This is the 80 mm round housing of a two-jaw air gripper, 500 a year, with heights z from the mounting face and x along the jaws: a 55.5 mm piston works between z 13.5 and 27.5 at up to 7 bar on a 19.9 mm rod with a 20 × 1.5 mm O-ring round it, and a cover closes the cylinder at z 9 with a 55.88 mm spigot and four M4 screws on a 68 mm circle. A 3 × 8 mm pin on the same circle, 22.5° forward of the right-hand screw, sets the cover's angle, and two 2 mm air passages to the ports cross the joint 32 mm from the middle, each inside a 3 × 1 mm O-ring. Two T-shaped jaws, 21.8 mm wide over ribs 29.92 × 4.92 mm, slide on z 51 and lift their guide with 1.5 kN each, while two levers 12.8 mm wide turn on 6 × 40 mm pins across the housing at x ±19.5, z 42, and must go in from the ends. A cap 12.8 mm wide then shuts each end, held by an M4 screw at z 43.5, through the rear wall at x 31 and through the front one at x -31. Four M5 screws on a 70 mm circle clamp it from above, and the rear takes two G1/8 fittings and two switches for 4 mm C-slots.

Pressure, sliding jaws and low weight point to 7075-T6, hard anodised. I turn it from bar, with the 56 mm cylinder and the 20 mm rod bore cut from below in one chucking so that they line up, then mill the top.

The jaws run in a 22 mm slot with grooves 30 mm wide and 5 mm high. Lips 9.5 mm thick hold them down, 0.75 kN on each, and the groove's upper corners have a 0.76 mm radius against fatigue. Below runs a 13 mm lever slot, open at both ends so that the levers can enter.

Each pin slides through the front wall and is pressed into the rear one up to a shoulder at 20 mm from the middle; a 3.5 mm hole behind it admits a punch. The upper part is 45 mm across its flats, which with four 9 mm scallops leaves room for the M5 heads. The G1/8 ports are blind, and 2 mm feeds in their floors enter the cylinder near its ends. Those floors are milled flat, 1.3 mm short of the cylinder: the 2.6 mm point of an 8.8 mm drill taken to full depth would break through where the piston seal runs.

The part in CadQuery (millimetres):

```python
"""Body. Cylinder and guide in one piece."""

import math
import cadquery as cq

M3 = (3, 0.5, 2.5)
M4 = (4, 0.7, 3.3)
G18 = (9.73, 0.907, 8.8)  # G1/8 pipe thread, ISO 228-1
TAP_RUN_OUT, TAP_LEAD = 1.6, 2  # pitches of drilled hole under a thread, and of the tap's own lead
MOUTH = 0.3  # chamfer at tapped and reamed mouths
REAM_STOCK, REAM_RUN_OUT = 0.2, 0.6
PRESS, SLIP = 0.02, 0.03  # interference of a pressed pin, and play where a pin slides in
BREAK, LEAD_IN = 0.3, 0.5  # edge breaks, and chamfers that guide a piece in
ROOT_R = 0.76  # radius in loaded corners
BODY_D = 80
BODY_R = BODY_D / 2
SEAM_Z, LEDGE_Z, TOP_Z = 9, 35.5, 65.5
BOOT_Z, BOOT_W = 30.5, 2.5  # groove for the bead of a dust boot
BOOT_DEPTH = 1.4
FLATS, TOP_CHAMFER = 45, 0.5
CORNER_X, CORNER_ANGLE = 32.4, 28  # facet that breaks each upright corner of the walls
RIM_SWEEP = 100  # the chamfer of each ledge's rim stops short of the wall
MOUNT_PCD, MOUNT_D, SCALLOP_D, SPOT_DEPTH = 70, 5.5, 9, 0.5  # for four M5 cap screws, ISO 4762
BRACKET_X, BRACKET_Z, BRACKET_HOLE_Z = 39.2, 22.5, 28  # flat for a switch bracket at each end
BRACKET_THREAD = 6
JAW_SLOT_W, GUIDE_W, GUIDE_Z, GUIDE_H = 22, 30, 51, 5
LIP_CHAMFER = 0.8  # clears the unground root of a rib by 0.2
LEVER_SLOT_W = 13
DOWEL_D = 3
PIVOT_X, PIVOT_Z, PIVOT_D, PIVOT_L, PIVOT_MOUTH = 19.5, 42, 6, 40, 7.2
PIVOT_PUNCH_D = 3.5  # each pin stops on a shoulder in the rear wall, and is driven out through this hole
CAP_SCREW_X, CAP_SCREW_Z, CAP_BORE_D = 31, 43.5, 7.5
CAP_SEAT_Y = 11
BORE, ROOF_Z, SEAL_LEAD, SEAL_LEAD_ANGLE = 56, 27.5, 0.8, 25
ROD_BORE = 20  # one bore from the cylinder to the jaw slot guides the rod's shank and head; the rod fills it, so no dirt collects
SEAL_GROOVE_W = 2
ROD_GROOVE_D = 22.5
ROD_SEAL_Z = 32
NOTCH_PITCH = 19
SCREW_PCD = 68
SCREW_HOLE = 4.5
SCREW_THREAD = 9
CLOCK_ANGLE = -22.5
CLOCK_IN_BODY = 5
SWITCH_D, SWITCH_THROAT, SWITCH_Y = 4.2, 2.8, 34.5
PORT_ANGLE, PORT_FACE, PORT_FULL_THREAD = 30, 39, 6.4  # radial G1/8 ports to ISO 16030 on open flats, each side of the rear
PORT_THREAD = round(PORT_FULL_THREAD + TAP_LEAD * G18[1], 1)
PORT_DEPTH = round(PORT_THREAD + TAP_RUN_OUT * G18[1], 1)
OPEN_PORT_Z, CLOSE_PORT_Z, FEED_OFFSET, FEED_D, FEED_DEPTH = 17.3, 22.2, 3.3, 2, 12  # both feeds lie beyond the piston seal's travel
RISER_R, RISER_D = 32, 2
RISER_SEAT_D = 5.2
RISER_SEAT_DEPTH = 0.8


def polar(radius, angle):
    return radius * math.cos(math.radians(angle)), radius * math.sin(math.radians(angle))


def rim(offset):
    """How far out the 80 mm circle lies at this distance from a centre line."""
    return math.sqrt(BODY_R**2 - offset**2)


MOUNT_HOLES = [polar(MOUNT_PCD / 2, a) for a in range(45, 360, 90)]
COVER_SCREWS = [polar(SCREW_PCD / 2, a) for a in range(0, 360, 90)]
CLOCK_PIN = polar(SCREW_PCD / 2, CLOCK_ANGLE)
SWITCH_SLOTS = [(x, SWITCH_Y) for x in (-NOTCH_PITCH / 2, NOTCH_PITCH / 2)]
PORTS = [(90 + PORT_ANGLE, OPEN_PORT_Z, OPEN_PORT_Z - FEED_OFFSET), (90 - PORT_ANGLE, CLOSE_PORT_Z, CLOSE_PORT_Z + FEED_OFFSET)]
RISERS = [polar(RISER_R, way) for way, _, _ in PORTS]
SEAL_LEAD_R = SEAL_LEAD * math.tan(math.radians(SEAL_LEAD_ANGLE))


def facing(point, normal):
    x_dir = (1, 0, 0) if normal[2] else (0, 0, 1)
    return cq.Workplane(cq.Plane(point, x_dir, normal))


def drilled_depth(thread, depth):
    return depth + TAP_RUN_OUT * thread[1]


def tapped_hole(part, at, thread, depth):
    part = part.copyWorkplane(at).cskHole(thread[0], thread[0] + 2 * MOUTH, 90, depth)
    return part.copyWorkplane(at).hole(thread[2], drilled_depth(thread, depth))


def reamed_hole(part, at, d, depth):
    part = part.copyWorkplane(at).cskHole(d, d + 2 * MOUTH, 90, depth)
    return part.copyWorkplane(at).hole(round(d, 1) - REAM_STOCK, depth + REAM_RUN_OUT)


def flared_side(offset, side, run_out=3):
    """Where a slot's wall at this offset turns into its lead-in at the rim, and a point beyond the rim."""
    x = rim(offset) - LEAD_IN
    return [(x, offset), (x + run_out, offset + side * run_out)]


def slot_outline(width):
    """A slot right across the body, with a lead-in at each mouth."""
    right = flared_side(-width / 2, -1) + flared_side(width / 2, 1)[::-1]
    return right + [(-x, -y) for x, y in right]


def wall_outline(reach=46):
    """The outer face of the rear wall with its two corner facets, from left to right."""
    y = FLATS / 2 - (reach - CORNER_X) * math.tan(math.radians(CORNER_ANGLE))
    return [(-reach, y), (-CORNER_X, FLATS / 2), (CORNER_X, FLATS / 2), (reach, y)]


# what is cut away beside one wall
wall = wall_outline()
ledge_room = (
    cq.Workplane("XY", origin=(0, 0, LEDGE_Z))
    .polyline([*wall, (wall[-1][0], BODY_D), (wall[0][0], BODY_D)])
    .close()
    .extrude(TOP_Z)
    .faces("<Z")
    .edges()
    .filter(lambda e: e.Center().y < FLATS / 2 + 1)
    .fillet(ROOT_R)
)

# both rib grooves
rib_room = (
    cq.Workplane("XY", origin=(0, 0, GUIDE_Z))
    .polyline(slot_outline(GUIDE_W))
    .close()
    .extrude(GUIDE_H)
    .faces(">Z")
    .edges("not |Y")
    .fillet(ROOT_R)
)

# Turned blank: cylinder, rod bore with its seal groove and lead-in, boot groove
boot_r, boot_top = BODY_R - BOOT_DEPTH, BOOT_Z + BOOT_W
rod_r, groove_low, groove_high = ROD_BORE / 2, ROD_SEAL_Z - SEAL_GROOVE_W / 2, ROD_SEAL_Z + SEAL_GROOVE_W / 2
body = (
    cq.Workplane("XZ")
    .polyline([
        (BORE / 2 + SEAL_LEAD_R, SEAM_Z), (BODY_R - BREAK, SEAM_Z), (BODY_R, SEAM_Z + BREAK),
        (BODY_R, BOOT_Z - BREAK), (BODY_R - BREAK, BOOT_Z), (boot_r, BOOT_Z), (boot_r, boot_top),
        (BODY_R - BREAK, boot_top), (BODY_R, boot_top + BREAK), (BODY_R, TOP_Z),
        (rod_r + BREAK, TOP_Z), (rod_r + BREAK, GUIDE_Z), (rod_r, GUIDE_Z - BREAK),
        (rod_r, groove_high), (ROD_GROOVE_D / 2, groove_high), (ROD_GROOVE_D / 2, groove_low), (rod_r, groove_low),
        (rod_r, ROOF_Z + BREAK), (rod_r + BREAK, ROOF_Z), (BORE / 2, ROOF_Z), (BORE / 2, SEAM_Z + SEAL_LEAD),
    ])
    .close()
    .revolve(360, (0, 0, 0), (0, 1, 0))
)

# Ledges, scallops and mounting holes
body = body.cut(ledge_room).cut(ledge_room.rotate((0, 0, 0), (0, 0, 1), 180))
body = (
    body.copyWorkplane(cq.Workplane("XY", origin=(0, 0, TOP_Z)))
    .pushPoints(MOUNT_HOLES)
    .cboreHole(MOUNT_D, SCALLOP_D, TOP_Z - LEDGE_Z + SPOT_DEPTH)
)
rim_chamfer = (
    cq.Workplane("XZ")
    .polyline([(BODY_R - BREAK - 1, LEDGE_Z + 1), (BODY_R + 1, LEDGE_Z - BREAK - 1), (BODY_R + 1, LEDGE_Z + 1)])
    .close()
    .revolve(RIM_SWEEP, (0, 0, 0), (0, 1, 0))
)
for way in (-90, 90):
    body = body.cut(rim_chamfer.rotate((0, 0, 0), (0, 0, 1), way - RIM_SWEEP / 2))

# Jaw slot, rib grooves and lever slot
for width, floor, roof in ((JAW_SLOT_W, GUIDE_Z, TOP_Z), (LEVER_SLOT_W, LEDGE_Z, GUIDE_Z)):
    body = body.cut(
        cq.Workplane("XY", origin=(0, 0, floor)).polyline(slot_outline(width)).close().extrude(roof - floor)
    )
body = body.cut(rib_room)
body = body.edges(">Z").chamfer(TOP_CHAMFER)
body = body.cut(
    cq.Workplane("YZ")
    .pushPoints([(-JAW_SLOT_W / 2, GUIDE_Z + GUIDE_H), (JAW_SLOT_W / 2, GUIDE_Z + GUIDE_H)])
    .polygon(4, 2 * LIP_CHAMFER)
    .extrude(BODY_R, both=True)
)

# Pivot holes: a pin slides through the front wall and is pressed only into the rear one
for x in (-PIVOT_X, PIVOT_X):
    pivot = facing((x, -FLATS / 2, PIVOT_Z), (0, -1, 0))
    body = body.copyWorkplane(pivot).cskHole(PIVOT_D + SLIP, PIVOT_MOUTH, 90, FLATS / 2)
    body = reamed_hole(body, pivot, PIVOT_D - PRESS, (FLATS + PIVOT_L) / 2 - REAM_RUN_OUT)
    body = body.copyWorkplane(pivot).hole(PIVOT_PUNCH_D)

for side in (-1, 1):
    cap_screw = facing((side * CAP_SCREW_X, side * FLATS / 2, CAP_SCREW_Z), (0, side, 0))
    body = body.copyWorkplane(cap_screw).cskHole(CAP_BORE_D, CAP_BORE_D + 2 * LEAD_IN, 90, FLATS / 2 - CAP_SEAT_Y)
    body = body.copyWorkplane(cap_screw).hole(SCREW_HOLE, FLATS / 2)
    body = body.cut(
        cq.Workplane("XY", origin=(side * (BRACKET_X + 1), 0, BRACKET_Z))
        .box(2, FLATS, LEDGE_Z - BRACKET_Z, centered=(True, True, False))
    )
    body = tapped_hole(body, facing((side * BRACKET_X, 0, BRACKET_HOLE_Z), (side, 0, 0)), M3, BRACKET_THREAD)

# Air ports, each with a feed into the cylinder and a riser from a seal's seat in the seam
for (way, z, feed_z), riser in zip(PORTS, RISERS):
    face, outward = polar(PORT_FACE, way), (*polar(1, way), 0)
    body = body.cut(
        cq.Workplane("XY", origin=(PORT_FACE, 0, SEAM_Z))
        .box(2, FLATS, BOOT_Z - SEAM_Z, centered=(False, True, False))
        .rotate((0, 0, 0), (0, 0, 1), way)
    )
    port = facing((*face, z), outward)
    body = body.copyWorkplane(port).cskHole(G18[0], G18[0] + 2 * MOUTH, 90, PORT_THREAD)
    body = body.copyWorkplane(port).hole(G18[2], PORT_DEPTH)
    body = body.copyWorkplane(facing((*face, feed_z), outward)).hole(FEED_D, FEED_DEPTH)
    body = (
        body.copyWorkplane(facing((*riser, SEAM_Z), (0, 0, -1)))
        .cboreHole(RISER_D, RISER_SEAT_D, RISER_SEAT_DEPTH, z - SEAM_Z)
    )

# C-slots for the switches, from the rear ledge to the seam
body = (
    body.copyWorkplane(cq.Workplane("XY", origin=(0, 0, LEDGE_Z)))
    .pushPoints(SWITCH_SLOTS)
    .cskHole(SWITCH_D, SWITCH_D + 2 * MOUTH, 90, LEDGE_Z)
)
for x, y in SWITCH_SLOTS:
    body = body.cut(
        cq.Workplane("XY", origin=(x, y, 0)).box(SWITCH_THROAT, BODY_R, LEDGE_Z, centered=(True, False, False))
    )

# Holes in the seam face
for at in COVER_SCREWS:
    body = tapped_hole(body, facing((*at, SEAM_Z), (0, 0, -1)), M4, SCREW_THREAD)
body = reamed_hole(body, facing((*CLOCK_PIN, SEAM_Z), (0, 0, -1)), DOWEL_D - PRESS, CLOCK_IN_BODY)

result = body
```
